Please design the oil line inside a milling machine's spindle gearbox. It joins a plunger pump to a gallery under the roof, which drips on gears and bearings. The flow is 0.7 l/min of mineral oil.

All positions are from the centre of the pump's outlet face, seen from the front:
- Pump: an upright socket, 6 mm wide and 6 deep.
- Gallery inlet: an upright 6.1 mm hole in a rib's underside, 50 right, 25 behind, 462.5 up. The gallery's floor lies 8 mm above its mouth; the gallery must stay open.
- Sliding wheels, 198 mm across, turn about an axis 50 right and 206.5 up.
- The spindle, 66 mm thick, lies 50 right and 356.5 up. Its gear ends 35 in front.
- Left wall: a 44 mm pad for a pipe clip, its face 115 left, its centre 12 behind and 313.5 up.

We need 200 a year.

The wheels stand between pump and gallery, so the pipe goes round them. It rises from the pump, runs left to the wall, climbs along the clip's pad, crosses above the spindle and turns up into the rib. This leaves 60 mm to the wheels and 43 mm to the spindle.

I use copper tube, 6 x 1 mm. It bends cold, does not rust, and fits the socket and the hole directly, so neither end needs a fitting. In the 4 mm bore the oil flows at 0.7 l/min / 12.6 mm² = 0.9 m/s.

All four bends are 90 degrees at a radius of 18 mm, three times the tube's diameter, so one bending tool makes them all. Each end keeps 17 mm straight: 6 mm of it enters the pump, or 8 mm the rib. There the pipe ends level with the gallery's floor and does not block it.

The model, in OpenSCAD:

```openscad
// Gearbox oil pipe. From the pump, which gives 0.7 l/min, up the left wall and into the gallery.
// Drawn in the machine's place: x runs right from its middle plane, y back from the column's front, z up from the floor.
// The centre of the pump's outlet face lies at [-50, 235, 1086.5]; the pipe starts 6 below it, in the socket.

$fn = 96;

SPINDLE_Z = 1443;
MAIN_MODULE = 2.5;
FINAL_MODULE = 3;
FINAL_TEETH = [35, 65];
QUAD_TEETH = [[23, 69], [35, 57], [43, 49], [29, 63]];  // sliding on the input shaft, fixed on the second
TRIPLE_TEETH = [[17, 77], [41, 53], [67, 27]];  // fixed on the second shaft, sliding on the third
THIRD_Z = SPINDLE_Z - FINAL_MODULE * (FINAL_TEETH[0] + FINAL_TEETH[1]) / 2;
SECOND_Z = THIRD_Z - MAIN_MODULE * (TRIPLE_TEETH[0][0] + TRIPLE_TEETH[0][1]) / 2;
INPUT_Z = SECOND_Z - MAIN_MODULE * (QUAD_TEETH[0][0] + QUAD_TEETH[0][1]) / 2;
OIL_PUMP_Y = 235;
OIL_PUMP = [-70, OIL_PUMP_Y, INPUT_Z];
PIPE_CLAMP = [-165, OIL_PUMP_Y + 12, 1400];
GALLERY_RIB = [12, 1549];
BEND_STEPS = 24;

function unit(v) = v / norm(v);

// v turned by angle a about a unit axis
function turned(v, axis, a) =
    v * cos(a) + cross(axis, v) * sin(a) + axis * (axis * v) * (1 - cos(a));

// Sections along the rounded path from corner i on: [centre, across, up]
function sections(points, radius, across, i = 1) =
    let (way = unit(points[i] - points[i - 1]), up = cross(way, across))
    i == len(points) - 1 ? [[points[i], across, up]] :
    let (
        next = unit(points[i + 1] - points[i]),
        axis = unit(cross(way, next)),
        turn = acos(way * next),
        start = points[i] - way * radius * tan(turn / 2),
        centre = start + cross(axis, way) * radius
    )
    concat(
        [for (k = [0 : BEND_STEPS])
            let (a = turn * k / BEND_STEPS)
            [centre + turned(start - centre, axis, a), turned(across, axis, a), turned(up, axis, a)]],
        sections(points, radius, turned(across, axis, turn), i + 1)
    );

module bent_rod(d, points, radius, hole) {
    way = unit(points[1] - points[0]);
    across = unit(cross(way, points[2] - points[1]));
    path = concat([[points[0], across, cross(way, across)]], sections(points, radius, across));
    count = len(path);
    n = $fn;

    // Rings run up the outside and back down the bore
    rings = concat(
        [for (s = path) [s, d / 2]],
        [for (i = [count - 1 : -1 : 0]) [path[i], hole / 2]]
    );
    skin = [for (ring = rings, j = [0 : n - 1])
        let (s = ring[0], r = ring[1], a = 360 * j / n)
        s[0] + r * (s[1] * cos(a) + s[2] * sin(a))];
    faces = [for (i = [0 : 2 * count - 1], j = [0 : n - 1])
        let (
            low = i * n,
            high = ((i + 1) % (2 * count)) * n,
            k = (j + 1) % n
        )
        each [[low + j, high + j, high + k], [low + j, high + k, low + k]]];
    polyhedron(points = skin, faces = faces, convexity = 10);
}

x = OIL_PUMP[0] + 20;
y = OIL_PUMP[1];
z = OIL_PUMP[2] + 20;
wall = PIPE_CLAMP[0] + 3;
inlet = 260;
top = GALLERY_RIB[1] + 8;

module pipe() {
    bent_rod(6, [
        [x, y, z],
        [x, y, z + 35],
        [wall, y, z + 35],
        [wall, y, top - 35],
        [0, inlet, top - 35],
        [0, inlet, top]
    ], 18, 4);
}

pipe();
```
